This is the front of a 1U fibre box: it presents 24 SC sockets and gives the lid something to hook on. Take the middle of its face as datum, y forward, z up, in mm.

The body behind it is 428 wide and 43.4 high, with M3 threads at (±205.5, ±12) and (±64, -14.2), each give or take a few tenths from folding. The adapters sit at mid height. Each has a 9.3 x 12.8 body, a 9.3 x 22 flange with M2 holes 18 apart, and a clip that grips 1.2 of panel; its finished cut-out is 9.5 x 13.

The lid lies at z 20.7. Two hooks, 16 wide at x ±195.5, press forward with 8 N each under an edge at y -9, and the lid must rock 3.5 degrees on that edge.

A snagged patch cord pulls forward with 70 N. Indoor use, 5,000 a year.

The clip's 1.2 mm grip fixes the sheet: 1 mm DC01 plus powder on both faces. A turret punch makes all 24 ports with the same tools, and one bend follows.

The adapters stand upright, because 24 flanges of 22 mm side by side would need 528 mm. At 16 mm pitch the webs are 6.3 mm wide. The cut-outs are punched 9.7 x 13.2 mm, 0.2 over the finished size, for the coat.

The top folds back into a 9 mm lip. It stiffens the long edge and gives the hooks their edge. It rises 10 degrees towards that edge, so the lid touches only there and can rock.

Six 4 mm holes take the M3 screws and absorb the body's fold scatter. The two at the foot matter: with the end screws alone, 411 mm apart, a 70 N tug would stress the panel to about 300 MPa, beyond mild steel's yield.

The part in FreeCAD (millimetres):

```python
"""Port panel. Origin: the middle of its face."""

import FreeCAD as App
import Part
from FreeCAD import Vector
from math import cos, radians, sin, tan

WIDTH = 428
HEIGHT = 43.4
T, R = 1, 1  # sheet, inside bend radius
RIM, MID = HEIGHT - T, HEIGHT / 2
SIDE = WIDTH / 2
LIP = 9
PANEL_RISE = 10  # the panel's lip rises to its edge, so that the lid can rock this far on it
PANEL_FOLD = RIM - MID - T / 2 - (LIP - T / 2) * tan(radians(PANEL_RISE))
FLANGE_SCREWS = [(s * (SIDE - 8.5), MID + dz) for s in (-1, 1) for dz in (-12, 12)]
KERB_SCREWS = [(-64, 7.5), (64, 7.5)]  # hold the panel's foot against a tug on a patch cord
PANEL_SCREWS, PANEL_HOLE = FLANGE_SCREWS + KERB_SCREWS, 4  # M3; the holes take up the scatter of the pan's bends
PORTS, PORT_PITCH = 24, 16
PORT_X = [(i - (PORTS - 1) / 2) * PORT_PITCH for i in range(PORTS)]
SC_CUTOUT, SC_HOLE, SC_HOLE_PITCH = (9.7, 13.2), 2.4, 18  # cut-out before the coat

# half the sheet's thickness, square to the lip, and along the face at the mitre of the fold
DY, DZ = T / 2 * sin(radians(PANEL_RISE)), T / 2 * cos(radians(PANEL_RISE))
MITRE = T / 2 * tan(radians(90 - PANEL_RISE) / 2)
LIP_Z = RIM - MID - T / 2


def nearest_edge(shape, point):
    return min(shape.Edges, key=lambda e: e.CenterOfMass.distanceToPoint(point))


def hole(x, z, diameter):
    return Part.makeCylinder(diameter / 2, T, Vector(x, 0, z), Vector(0, -1, 0))


profile = [
    (0, -MID),
    (0, PANEL_FOLD + MITRE),
    (-LIP + DY, LIP_Z + DZ),
    (-LIP - DY, LIP_Z - DZ),
    (-T, PANEL_FOLD - MITRE),
    (-T, -MID),
]
wire = Part.makePolygon([Vector(-SIDE, y, z) for y, z in profile + profile[:1]])
panel = Part.Face(wire).extrude(Vector(WIDTH, 0, 0))
panel = panel.makeFillet(R + T, [nearest_edge(panel, Vector(0, 0, PANEL_FOLD + MITRE))])
panel = panel.makeFillet(R, [nearest_edge(panel, Vector(0, -T, PANEL_FOLD - MITRE))])

width, height = SC_CUTOUT
holes = [Part.makeBox(width, T, height, Vector(x - width / 2, -T, -height / 2)) for x in PORT_X]
holes += [hole(x, s * SC_HOLE_PITCH / 2, SC_HOLE) for x in PORT_X for s in (-1, 1)]
holes += [hole(x, z - MID, PANEL_HOLE) for x, z in PANEL_SCREWS]

result = panel.cut(holes)
Part.show(result)
```
